Job: close the magnetic circuit behind the magnets of an outrunner motor and hold them against spin.

Fourteen magnets of alternating polarity are bonded in your ring's bore. Their backs lie on a 26.36 mm diameter. Each is 4.5 mm wide, 6.2 mm long and 0.3 g, with its mass centre at 12.5 mm radius. Expect about 1.15 T across each magnet's face.

Measured down from the ring's top face, the magnets run from 1.2 to 7.4 mm. An aluminium cap with a 26.43 mm spigot presses 2 mm into the top, and its shoulder seats on the top face. The last 0.8 mm of the spigot is notched, so that its fingers stand between the magnets. The cap's outside will be turned to match yours. The motor leads pass 8.9 mm below the top face and must not be touched.

Speed is up to 30,000 rpm, outdoors. Rotor mass counts, since it slows throttle response. 1,600 a year.

The ring has to carry flux, so it must be magnetic steel, and flux sets its wall. Half of each magnet's flux turns each way: 1.15 T × 4.5 × 6.2 / 2, spread over a section of 1.3 × 7.6 mm, gives 1.6 T. Mild steel still carries that well. A 1.0 mm wall would need 2.1 T and saturate, while a thicker one adds mass at the worst radius. The outside is therefore 29 mm.

Spin is no problem for S235. At 30,000 rpm the ring's own mass gives about 15 MPa of hoop stress and the magnets add 8.

The height of 7.6 mm covers the magnets with 0.2 mm to spare below and stays 1.3 mm clear of the leads.

I turn it from steel tube, which wastes less than bar. Bore and outside are cut in one chucking, so they run true to each other. A 0.3 mm chamfer at the top of the bore leads the cap's spigot in.

Bare mild steel rusts outdoors, so the outside and the bottom face are painted. The bore and the top face stay free of paint for the magnets' bond and the cap; below the cap, the magnets' adhesive is spread over the whole bore to seal it.

CAD program (FreeCAD, mm):

```python
"""Flux ring. z = 0 is the motor's mounting face; the ring's top face is at z = 13.1."""

import FreeCAD as App
import Part
from FreeCAD import Vector

BELL_D, RING_BORE, RING_Z, RING_H, RING_EDGE = 29, 26.4, 5.5, 7.6, 0.3
RING_TOP = RING_Z + RING_H


def lathe_section(points):
    """The half section (radius, z) of a round piece."""
    corners = [Vector(r, 0, z) for r, z in points]
    return Part.Face(Part.makePolygon(corners + corners[:1]))


outer, inner, edge = BELL_D / 2, RING_BORE / 2, RING_EDGE
section = lathe_section([(inner, RING_Z), (outer - edge, RING_Z), (outer, RING_Z + edge), (outer, RING_TOP), (inner + edge, RING_TOP), (inner, RING_TOP - edge)])
ring = section.revolve(Vector(0, 0, 0), Vector(0, 0, 1), 360)

result = ring
Part.show(result)
```
